When a drone's folding arm is swung up, something must catch it and hold it until a finger lets it go. Datum: the joint's butt plane on the arm's axis; x outward, z up.

- Fixed side: a 4 mm pivot pin at x -8, z 30, between ears 10.2 mm apart, over a flat top at z 25 that runs from x -25 to 0.
- Moving side: a lip from x 0 to 6, 18 mm wide, top at z 32. It arrives from outside, turning about a point at x 0, z -32. The fixed side's butt face stands back at x -0.15, so the lip can be pushed 0.15 mm further in than this.
- A coil spring, 7 mm outside, stands at x -19.5 in a seat at z 23. It is 13 mm long at rest, pushes with 14 N and gains 5 N per mm.
- The arm's weight is 12 N m about its pin, tripled on landing. Thrust in flight relieves the catch.
- Release by one finger with at most 20 N. A catch that is half shut must not slip off.
- Outdoors; 300 a year.

A one-piece rocker does the catching, holding and releasing. It is profiled from 7075-T6, 10 mm wide, so it fits the ears with 0.1 mm a side.

On landing the hook holds 36 N m at about 61 mm, or 590 N. Above the lip the rocker is about 4.8 mm deep, and bending there comes to about 108 MPa. The straight pull adds 12, which makes 120 MPa at the inner edge, about a quarter of the alloy's yield strength.

The hook's face is undercut by 12°, so only its nose bears on the lip. Half shut, the nose is above the pivot's level, and the arm's pull draws the hook in. Its nose, with a 1 mm radius, leads into a 42° ramp: the arriving lip lifts the hook by itself. Hook and lip have 0.04 mm of play, which the arm's weight takes up. The nose swings in an arc, and passes the lip's top edge only with the lip pushed 0.07 mm further in; the joint allows 0.15 mm.

The tail reaches 27 mm behind the pivot. The spring acts at 11.5 mm. With the other hand taking the arm's weight, about 6 N starts the tail and 15 to 16 N hold it down. A toe on the flat top sets the shut position, and a heel stops the rocker after 22°. A pocket 2 mm deep keeps the spring in place.

The part in FreeCAD (millimetres):

```python
"""Latch. A rocker: its toe rests on the collar, its heel stops it when the tail is pressed.
The hook is undercut, and its nose has to pass over the pivot's level: the arm's weight draws a half-open hook in."""

import FreeCAD as App
import Part
from FreeCAD import Vector

COLLAR_TOP = 25
LATCH_X, LATCH_Z, LATCH_W, LATCH_PIN_D, LATCH_RANGE = -8, 30, 10, 4, 22
LIP_L, LIP_TOP, HOOK_PLAY = 6, 32, 0.04
NOSE_Z, NOSE_R, NOSE_UNDERCUT, NOSE_RAMP = 29, 1, 12, 42  # mm, degrees
SPRING_X = -19.5
SPRING_D = 7
SPRING_SEAT = 2
TAIL_Z = 34
X, Y, Z = Vector(1, 0, 0), Vector(0, 1, 0), Vector(0, 0, 1)


def hole(at, way, d, depth):
    return Part.makeCylinder(d / 2, depth, at, way)


def near(shapes, *points):
    return [min(shapes, key=lambda s: (s.CenterOfMass - p).Length) for p in points]


drop, roof, nose = LATCH_Z - COLLAR_TOP, LIP_TOP + 1.6, Vector(LIP_L + HOOK_PLAY + NOSE_R, 0, NOSE_Z)
heel = App.Rotation(Y, LATCH_RANGE).multVec(Vector(-6, 0, -drop)) + Vector(LATCH_X, 0, LATCH_Z)
face, ramp = App.Rotation(Y, NOSE_UNDERCUT).multVec(Z), App.Rotation(Y, -NOSE_RAMP).multVec(X)
inside, outside = nose + face.cross(Y) * NOSE_R, nose - ramp.cross(Y) * NOSE_R
tip = nose + (inside + outside - nose * 2).normalize() * NOSE_R
hook = [(p.x, p.z) for p in (inside + face * ((roof - inside.z) / face.z), inside, outside, outside + ramp * 10)]
points = [(-1.5, COLLAR_TOP), (-1.5, roof), *hook, (11, 38), (-17, 39.5), (-34, 47), (-35.5, 44),
    (-24, TAIL_Z), (-15.4, TAIL_Z), (heel.x, heel.z), (LATCH_X - 1, COLLAR_TOP + 0.3), (-4, COLLAR_TOP + 0.3), (-3, COLLAR_TOP)]
points = [Vector(x, 0, z) for x, z in points]

# the outline runs from the outside of the nose round to its inside, and the arc closes it
outline = Part.makePolygon(points[4:] + points[:4])
side = Part.Face(Part.Wire(outline.Edges + [Part.Arc(inside, tip, outside).toShape()]))
part = side.translated(Vector(0, -LATCH_W / 2, 0)).extrude(Vector(0, LATCH_W, 0))

part = part.makeFillet(1.6, near(part.Edges, points[1], points[2]))
part = part.makeFillet(1.2, near(part.Edges, points[5], points[8], points[9]))
part = part.makeFillet(10, near(part.Edges, points[7]))
part = part.makeFillet(1.6, near(part.Edges, points[11]))

part = part.cut(hole(Vector(LATCH_X, -LATCH_W, LATCH_Z), Y, LATCH_PIN_D + 0.05, 2 * LATCH_W))
part = part.cut(hole(Vector(SPRING_X, 0, TAIL_Z - 2), Z, SPRING_D + 0.5, SPRING_SEAT + 2))

result = part
Part.show(result)
```
